- Keeps a soft rubber ear from being pulled out of a toy's head.
- The ear has a peg 8.3 mm across, which turns in an 8 mm hole in the head's wall.
- Inside the head the peg ends in a rubber flange, 12.2 mm across and 3.5 mm thick.
- From the flange's inner face a blind hole runs along the peg, 2.7 mm across and 10.6 mm deep.
- A child pulls the ear with 90 N, along the peg. Rubber alone would fold and slip through.
- It must stay in the ear by itself while the head is closed.
- 400,000 a year.

Rubber escapes through a hole in two ways: the peg necks down, and the flange folds. A hard pin with a head hinders both, so I mould it in ABS.

The shank fills the peg. It is 2.9 mm at its tip and 3.1 mm at its root, in a 2.7 mm hole, so the rubber grips it without glue. At 10.1 mm long it stops 0.5 mm short of the hole's end, and a 0.5 mm chamfer helps it in.

The head is 10.5 mm across, 1.25 mm more than the 8 mm hole all round. To come out with its pin, the ear would have to drag that disc through the wall. It is 1.2 mm thick and stays inside the flange's edge. But the shank is smooth, so the ear could also slide off it and leave the pin behind, if the flange squeezed through the 2.5 mm gap between shank and hole. Only the flange's stiffness and the rubber's grip on the shank prevent that. I have no sum that proves their hold, so moulded ears must be pulled with 90 N in a closed head before any toy is sold. The mould parts under the head, and the shank's taper is its draft.

CAD program (CadQuery, mm):

```python
"""Ear pin. Fills the ear's peg and backs its flange, so that neither folds through the hole"""

import math
import cadquery as cq

EAR_FLANGE = 23.4
EAR_FLANGE_T = 3.5
EAR_PIN_D, EAR_PIN_HEAD_D, EAR_PIN_HEAD_T, EAR_CORE_END = 3, 10.5, 1.2, 30.5


def tan(degrees):
    return math.tan(math.radians(degrees))


length = EAR_CORE_END - EAR_FLANGE + EAR_FLANGE_T - 0.5
tip_r = (EAR_PIN_D - 0.1) / 2
root_r = tip_r + length * tan(0.55)

plug = (
    cq.Workplane("XZ")
    .polyline([
        (0, -EAR_PIN_HEAD_T),
        (EAR_PIN_HEAD_D / 2, -EAR_PIN_HEAD_T),
        (EAR_PIN_HEAD_D / 2, 0),
        (root_r, 0),
        (tip_r, length),
        (0, length),
    ])
    .close()
    .revolve(360, (0, 0), (0, 1))
    .faces(">Z")
    .edges()
    .chamfer(0.5)
)

result = plug
```
